This piece closes the mouth of a stator slot once the wires are in, so that none can reach the rotor or touch the tooth tips. The mouth is 3 mm wide. Just behind it, at 42.15 mm from the motor's axis, the slot is lined on both sides with 0.5 mm of plastic; the lining's inner faces are 4.14 apart there and open outward at 15 degrees to each other. The iron is 123.9 long, and the lining stands out 3 mm at each end. The piece is drawn in lengthwise together with the coil. It sees 700 V, 155 °C and impregnating resin. 120,000 a year.

A flat strip would close the mouth but leave a short path along its edges from wire to iron. This wedge is a U instead: a 0.5 mm back under the tooth tips and two legs inside the lining. It reaches 3.5 outward from the tooth tips, so a leak must creep that far between leg and lining.

The back is 4.1 wide over a 3 mm mouth and rests on about 0.55 of each tooth tip, so it can't fall into the gap. The legs lean with the lining and have about 0.02 of play on each side as drawn. A plastic profile varies by more than that, but it still slides in: the thin legs spring inward, and until the resin fills the 0.15 behind the lining, the lining can give way toward the iron. Thin walls leave the room between the legs to the wire.

PPSU stands the heat and is drawn as a profile, then sawn to 129.9, flush with the lining at both ends.

The part in CadQuery (millimetres):

```python
"""Slot wedge."""

import math
import cadquery as cq

SHEET_T = 0.35
SHEETS = 354
STACK_L = SHEETS * SHEET_T
SLOTS = 24
TOOTH_W = 5.6
SLOT_NECK_R = 42
LINER_T, LINER_PROUD, WEDGE_T, WEDGE_LAP = 0.5, 3, 0.5, 3.5  # the wedge's legs lap inside the liner
RESIN = 0.15  # film under liner and wedge


def slope(angle):
    return math.tan(math.radians(angle))


SLOT_PITCH = 360 / SLOTS
SLOT_SHOULDER = SLOT_NECK_R + RESIN  # where liner and wedge begin
LINED = RESIN + LINER_T + 0.02  # from the iron to the room inside the liner


def slot_half(x, inset=0):
    """Half the width of a slot at x, between teeth of even width."""
    return x * slope(SLOT_PITCH / 2) - (TOOTH_W / 2 + inset) / math.cos(math.radians(SLOT_PITCH / 2))


LINER_L = STACK_L + 2 * LINER_PROUD


def wedge_corners():
    """A U that closes the slot: its back lies under the tooth tips, its legs inside the liner."""
    back, inside, tip = SLOT_SHOULDER, SLOT_SHOULDER + WEDGE_T, SLOT_SHOULDER + WEDGE_LAP
    half = [
        (back, slot_half(back, LINED)),
        (tip, slot_half(tip, LINED)),
        (tip, slot_half(tip, LINED + WEDGE_T)),
        (inside, slot_half(inside, LINED + WEDGE_T)),
    ]
    return half + [(x, -y) for x, y in half[::-1]]


result = cq.Workplane("XY").polyline(wedge_corners()).close().extrude(LINER_L)
```
